The gap between a robot arm's fixed base and the plate that turns above it must be screened from dust and dropped screws, without touching.
- Datum: the turning plate's underside and its axis.
- The plate has a flat land there from 91 to 103 mm radius, with four M3 threads, 8 mm deep, on a 192 mm circle.
- The base's round rim is 86 mm in radius, and its top lies 2 mm below the plate.
- A rubber stop inside the rim also reaches out to 86 mm radius.
- Behind, the base has a shoulder 17 mm below the plate; screw heads must clear it too.
- Motion: ±165° at up to 250°/s.
- One per arm, 60 a year.

A flat ring hung under the turning plate is enough, because it only has to reach past the rim. At 5 mm thick it covers the 2 mm gap and overlaps the base by 3 mm, so dust has to turn a corner to get in.

The bore of 176 mm leaves 2 mm all round the rim and the rubber stop. That is ample for a part which turns with the plate and must never rub. The outside, 202 mm, stays 2 mm within the land's edge.

It is laser cut from 6061 plate, and its four 3.4 mm holes are drilled in a jig. M3 × 10 button screws pass the 5 mm ring and hold in 5 mm of thread. Their low heads end about 7 mm below the plate, 10 mm above the shoulder. Anodising finishes it.

CAD program (build123d, mm):

```python
"""Dust ring. z = 0 is its lower face; the upper one, at z = 5, lies against the turning plate's underside."""

from collections import namedtuple
from math import cos, radians, sin, tan
from build123d import *

ADD = Mode.ADD
CUT = Mode.SUBTRACT
UPWARD = (Align.CENTER, Align.CENTER, Align.MIN)
WAYS = {"+X": (1, 0, 0), "-X": (-1, 0, 0), "+Y": (0, 1, 0), "-Y": (0, -1, 0), "+Z": (0, 0, 1), "-Z": (0, 0, -1)}
PITCH = {3: 0.5, 4: 0.7, 5: 0.8, 6: 1.0, 8: 1.25, 10: 1.5}  # ISO metric coarse
CLEAR = {3: 3.4, 4: 4.5, 5: 5.5, 6: 6.6, 8: 9, 10: 11}  # ISO 273 medium
POINT = 0.3  # height of a drill's point, in diameters
LEAD = 0.5  # lead-in chamfer
FLARE = 30  # slope of a lead-in for the work
Cut = namedtuple("Cut", "kind way at size depth cored", defaults=(0,))


def facing(way, at=(0, 0, 0)):
    return Plane(origin=at, x_dir=(0, 1, 0) if "X" in way else (1, 0, 0), z_dir=WAYS[way])


def spots(way, centre, pairs):
    plane = facing(way, centre)
    return [tuple(plane.from_local_coords((u, v, 0))) for u, v in pairs]


def polar(radius, angle):
    return radius * cos(radians(angle)), radius * sin(radians(angle))


def ring(way, centre, pcd, count, start=0):
    return spots(way, centre, [polar(pcd / 2, start + 360 * k / count) for k in range(count)])


def level(points, **new):
    """The same pattern at another x, y or z."""
    return [tuple(new.get(name, old) for name, old in zip("xyz", p)) for p in points]


def rods(way, points, d, length, mode=ADD, taper=0):
    with Locations(*[facing(way, p).location for p in points]):
        if taper:
            Cone(d / 2, d / 2 - length * tan(radians(taper)), length, align=UPWARD, mode=mode)
        else:
            Cylinder(d / 2, length, align=UPWARD, mode=mode)


def rod(way, at, d, length, mode=ADD, taper=0):
    rods(way, [at], d, length, mode, taper)


def spun(points, mode=ADD):
    """Revolves a profile of (radius, z) about Z."""
    with BuildSketch(Plane.XZ) as profile:
        Polygon(*[p for k, p in enumerate(points) if p != points[k - 1]], align=None)
    revolve(profile.sketch, Axis.Z, mode=mode)


def rounded(plane, width, height, r):
    with BuildSketch(plane) as outline:
        RectangleRounded(width, height, r)
    return outline.sketch


def cutter(cut):
    """What one feature takes away, below its mouth at z = 0, or above it for a face."""
    kind, _, _, size, depth, cored = cut
    drilled = lambda d, deep: [(d / 2, -deep), (0, -deep - POINT * d)]
    with BuildPart() as tool:
        if kind == "face":
            Box(*size, depth, align=UPWARD)
        elif kind == "recess":
            extrude(rounded(Plane.XY, *size), -depth)
        elif kind == "flare":
            extrude(rounded(Plane.XY.offset(-depth), *size), depth, taper=-FLARE)
        elif kind == "keyway":
            with BuildSketch():
                SlotOverall(size[1], size[0], rotation=90)
            extrude(amount=-depth)
        elif kind == "countersink":
            spun([(0, 0), (size / 2, 0), (size / 2 - depth, -depth), (0, -depth)])
        elif kind == "spigot":
            spun([(size / 2 - LEAD, 0), (size / 2, -LEAD), (size / 2, -depth), (cored / 2, -depth), (cored / 2, 0)])
        elif kind == "seat":
            spun([(0, 0), (size / 2 + LEAD, 0), (size / 2, -LEAD), (size / 2, -depth), (0, -depth)])
        elif kind in ("pocket", "counterbore"):
            rod("-Z", (0, 0, 0), size, depth)
        elif kind in ("drill", "dowel"):  # a dowel's hole is reamed to its bottom, in a jig
            spun([(0, 0), (size / 2, 0), *drilled(size, depth)])
        else:
            core, more = pilot(cut)
            spun([(0, 0), (size / 2, 0), (size / 2, -depth), (core / 2, -depth), *drilled(core, depth + more)])
    return tool.part


def pilot(cut):
    """The drill ahead of a tap or reamer, and how much deeper it goes."""
    return (cut.size - PITCH[cut.size], 2 * PITCH[cut.size]) if cut.kind == "tap" else (round(cut.size - 0.2, 1), 1)


def machine(cuts):
    for cut in cuts:
        tool = cutter(cut)
        with Locations(*[facing(cut.way, p).location for p in cut.at]):
            add(tool, mode=CUT)


SWING_LOW = 165
DUST_RING = (176, 202, 5)
DUST_SCREWS = ring("-Z", (0, 0, SWING_LOW), 192, 4, 45)


def dust_ring_outline():
    with BuildSketch() as outline:
        Circle(DUST_RING[1] / 2)
        Circle(DUST_RING[0] / 2, mode=CUT)
    return outline.sketch


DUST_RING_CUTS = [Cut("drill", "+Z", level(DUST_SCREWS, z=DUST_RING[2]), CLEAR[3], DUST_RING[2] + 1)]

with BuildPart() as dust_ring:
    extrude(dust_ring_outline(), DUST_RING[2])
    machine(DUST_RING_CUTS)

result = dust_ring.part
```
